- Bearing for a crawler's belt idler; two work in each wheel, one from either side.
- The idler has a 10 mm bore. Its web's face lies 8 mm from the wheel's middle plane, at the bottom of a recess 34 mm across.
- The fixed axle is 6 mm in diameter.
- The slider holding the axle has its inner face 13.5 mm from the same plane, and the wheel must not rub on it.
- Each bush takes about 150 N at 52 rpm.
- It runs submerged, with grit, and can't rely on being greased.
- 120 a year.

Acetal runs on a steel axle in water without grease and does not corrode. It turns quickly from rod, which suits 120 a year better than a mould.

The shank is 7 mm long and 10.09 mm across, so it presses into the 10 mm bore with 0.09 mm of interference. Pressing closes the inside a little, and the 6.2 mm bore allows for that while keeping running play on the 6 mm axle. The shank stops 1 mm short of the wheel's middle, so the two bushes never meet.

A 14 mm flange seats on the web and carries on to 13.3 mm, 0.2 mm from the slider. It is both the thrust face that centres the wheel and extra bearing length. Over the full 12.3 mm the pressure is 150 / (6 × 12.3) = 2 MPa, which is light for acetal at this speed.

The part in build123d (millimetres):

```python
"""Idler bush."""

from build123d import *

LEAD = 0.4  # lead-in chamfer
EDGE = 0.3  # broken edge
IDLER_WEB = 8
BUSH_D, BUSH_L, BUSH_FLANGE_D, BUSH_END, BUSH_BORE, BUSH_PRESS = 10, 7, 14, 13.3, 6.2, 0.09


def half_section(corners):
    """The sketch of a turned shape from its corners (radius, z); a third number is that corner's chamfer."""
    points = []
    for k, corner in enumerate(corners):
        here = Vector(corner[:2])
        if len(corner) == 2:
            points.append(here)
        else:
            points += [here + (Vector(corners[n % len(corners)][:2]) - here).normalized() * corner[2] for n in (k - 1, k + 1)]
    with BuildSketch(Plane.XZ) as sketch:
        with BuildLine():
            Polyline(points, close=True)
        make_face()
    return sketch.sketch


bore, seat, start = BUSH_BORE / 2, (BUSH_D + BUSH_PRESS) / 2, IDLER_WEB - BUSH_L
with BuildPart() as bush:
    revolve(half_section([(bore, start), (seat, start, LEAD), (seat, IDLER_WEB), (BUSH_FLANGE_D / 2, IDLER_WEB), (BUSH_FLANGE_D / 2, BUSH_END, EDGE), (bore, BUSH_END, EDGE)]), Axis.Z)

result = bush.part
```
